Seven gearmotors on each robot lie flat on a plate or tray, 14 a year. Design their mount.

The datum is the front face of the gearbox flange, on the mounting surface. The shaft's axis lies 50 mm above that surface. The flange is 70 mm square, with four M5 threads in its front face on a 56 mm square. Ahead of it the gearbox is round, 66 mm in diameter and 62 mm long, and then comes a 40 mm shaft. The surface below offers M6 fixings 38 mm to each side, 19 and 38 mm ahead of the datum.

In the worst place a chain pulls at the middle of the shaft, 82 mm ahead of the datum, with 1,570 N at 22° from straight down. Elsewhere the mount reacts 36 N·m about the shaft. It is exposed to dust and wet soil.

The pull acts far ahead of the flange, and that decides the shape. A plain L of 3 mm sheet would take 1,459 N × 82 mm = 120 N·m in its bend, on a section of 141 mm³: about 850 MPa, so it would fold. I turn up a second lip under the gearbox's nose, about 55 mm ahead of the flange. The nose then rests in a saddle, and the lip carries about 2.2 kN in compression.

The rest follows from the motor. The upright is 94 mm wide and 88 mm high, with a 66.4 mm bore and four 5.5 mm holes. The same circle cuts the saddle, so the nose has 0.2 mm of play before it bears. The lip is 36 mm wide, and the foot has four 6.6 mm holes.

It is S235, laser-cut, bent with the saddle first, and zinc-plated.

CAD program (build123d, mm):

```python
"""Motor bracket."""

from build123d import *

X = Vector(1, 0, 0)
BOTH = (-1, 1)
STANDING = (Align.CENTER, Align.CENTER, Align.MIN)
RING_END = 62
GEARBOX_D = 66
FLANGE_HOLES = 56
SHAFT_HEIGHT = 50
BRACKET_SHEET, BRACKET_WIDTH = 3, 94
BRACKET_LINE = [(-55.5, 26), (-55.5, 1.5), (-1.5, 1.5), (-1.5, 88)]  # middle of the sheet
BRACKET_HOLES = [(s * 38, y) for s in BOTH for y in (-19, -38)]


def rod(d, z0, z1, mode=Mode.ADD):
    """A cylinder along z."""
    with Locations((0, 0, z0)):
        Cylinder(d / 2, z1 - z0, align=STANDING, mode=mode)


def block(xs, ys, zs, mode=Mode.ADD):
    """A box between two values of x, y and z."""
    with Locations(tuple(sum(pair) / 2 for pair in (xs, ys, zs))):
        Box(*(abs(b - a) for a, b in (xs, ys, zs)), mode=mode)


def outline(points, mode=Mode.ADD):
    """A polygon through points given either way round."""
    area = sum(a[0] * b[1] - a[1] * b[0] for a, b in zip(points, points[1:] + points[:1]))
    Polygon(*(points if area > 0 else points[::-1]), align=None, mode=mode)


def folded(line, sheet, radius, xs):
    """Sheet bent at right angles along a (y, z) middle line, between two values of x."""
    points = [Vector(*p) for p in line]
    ways = [(b - a).normalized() for a, b in zip(points, points[1:])]
    lefts = [Vector(-w.Y, w.X) * (sheet / 2) for w in ways]
    shifts = [lefts[0], *(a + b for a, b in zip(lefts, lefts[1:])), lefts[-1]]
    with BuildSketch(Plane.YZ.offset(xs[0])) as section:
        outline([tuple(p + s)[:2] for p, s in zip(points, shifts)] + [tuple(p - s)[:2] for p, s in zip(points, shifts)][::-1])
        for corner, shift, a, b in zip(points[1:], shifts[1:], ways, ways[1:]):
            inward = shift * a.cross(b).Z
            fillet(section.vertices().sort_by_distance(corner + inward)[0], radius)
            fillet(section.vertices().sort_by_distance(corner - inward)[0], radius + sheet)
    extrude(section.sketch, xs[1] - xs[0], dir=X)


lip = BRACKET_LINE[0][0]
with BuildPart() as bracket:
    folded(BRACKET_LINE, BRACKET_SHEET, BRACKET_SHEET, (-BRACKET_WIDTH / 2, BRACKET_WIDTH / 2))
    for s in BOTH:  # the lip is a saddle under the gearbox's nose
        block((s * 18, s * BRACKET_WIDTH), (lip - BRACKET_SHEET, lip + 2.5 * BRACKET_SHEET), (0, SHAFT_HEIGHT), Mode.SUBTRACT)
    with BuildSketch(Plane.XZ):
        with Locations((0, SHAFT_HEIGHT)):
            Circle(GEARBOX_D / 2 + 0.2)
            with GridLocations(FLANGE_HOLES, FLANGE_HOLES, 2, 2):
                Circle(2.75)
    extrude(amount=RING_END, mode=Mode.SUBTRACT)
    with Locations(*BRACKET_HOLES):
        rod(6.6, 0, BRACKET_SHEET, Mode.SUBTRACT)

result = bracket.part
```
